A robot's base is closed underneath by a flat sheet floor with a round opening of 290 mm, and this lid shuts that opening while giving room to a bundle of cables that turns back upward below it. Measured from the floor's underside and the opening's axis, the cables reach 118 mm down and 136 mm out and must not rub; the lid may hang no lower than 127 mm, where the stand's rails stop hiding it, and the floor offers six M5 threads on a 318 mm circle. It carries no load, keeps lint out, comes off from below for service, and 60 are needed a year.

The cables need a deep round room, and the opening fixes its width, so the lid is a dish with a flat rim. I spin it from 1.9 mm 5052 sheet in the soft temper O: so the alloy forms well, where H32 is likely to crack in a dish this deep, and the spinning hardens it again. At 60 a year a mandrel is far cheaper than a drawing die.

The dish is 284 mm across inside and 124 mm deep from the rim's upper face. That leaves 6 mm beside the cables and below them. Outside it ends 125.9 mm down, just inside the limit.

A 20 mm radius joins wall and bottom, so the sheet flows round the mandrel without a sharp corner. The rim is 340 mm across. Its six 5.5 mm holes on the 318 mm circle keep 8 mm of metal to the edge. They are drilled after trimming, in a jig.

CAD program (FreeCAD, mm):

```python
"""Floor lid. z = 0 is the lower face of its rim; the floor's underside, on which the rim's upper face lies, is at z = 1.9."""

import math

import FreeCAD as App
import Part
from FreeCAD import Vector

CLEARANCE = {3: 3.4, 4: 4.5, 5: 5.5, 6: 6.6, 8: 9, 10: 11, 12: 13.5, 16: 17.5, 20: 22}


def polar(r, angle, at=(0, 0)):
    return (at[0] + r * math.cos(math.radians(angle)), at[1] + r * math.sin(math.radians(angle)))


def ring(across, count, start=0, at=(0, 0)):
    return [polar(across / 2, start + 360 * k / count, at) for k in range(count)]


FLOOR_SHEET = 1.9
LID_SIZE = 340
LID_SCREWS = ring(318, 6)
LID_BORE, LID_DEPTH, LID_CORNER, LID_BEND = 284, 124, 20, 4  # inside the lid's dish, which hangs behind the pedestal's upper rails


def line(start, end):
    return Part.LineSegment(start, end).toShape()


def arc(center, r, start):
    """A quarter turn in the XZ plane."""
    points = [polar(r, start + turn, center) for turn in (0, 45, 90)]
    return Part.Arc(*[Vector(x, 0, z) for x, z in points]).toShape()


def lid_line(skin=0):
    """The dish from its middle to its rim, so far outside its inner face."""
    r, top, low = LID_BORE / 2 + skin, FLOOR_SHEET - skin, FLOOR_SHEET - LID_DEPTH - skin
    corner, bend = LID_CORNER + skin, LID_BEND + FLOOR_SHEET - skin
    return [
        line(Vector(0, 0, low), Vector(r - corner, 0, low)),
        arc((r - corner, low + corner), corner, 270),
        line(Vector(r, 0, low + corner), Vector(r, 0, top - bend)),
        arc((r + bend, top - bend), bend, 90),
        line(Vector(r + bend, 0, top), Vector(LID_SIZE / 2, 0, top)),
    ]


def make_floor_lid():
    inner, outer = lid_line(), lid_line(FLOOR_SHEET)
    middle = line(Vector(0, 0, -LID_DEPTH), Vector(0, 0, FLOOR_SHEET - LID_DEPTH))
    rim = line(Vector(LID_SIZE / 2, 0, FLOOR_SHEET), Vector(LID_SIZE / 2, 0, 0))
    profile = Part.Face(Part.Wire([*inner, rim, *reversed(outer), middle]))
    lid = profile.revolve(Vector(0, 0, 0), Vector(0, 0, 1), 360)
    screws = [Part.makeCylinder(CLEARANCE[5] / 2, FLOOR_SHEET + 2, Vector(x, y, -1)) for x, y in LID_SCREWS]
    return lid.cut(screws)


result = make_floor_lid()
Part.show(result)
```
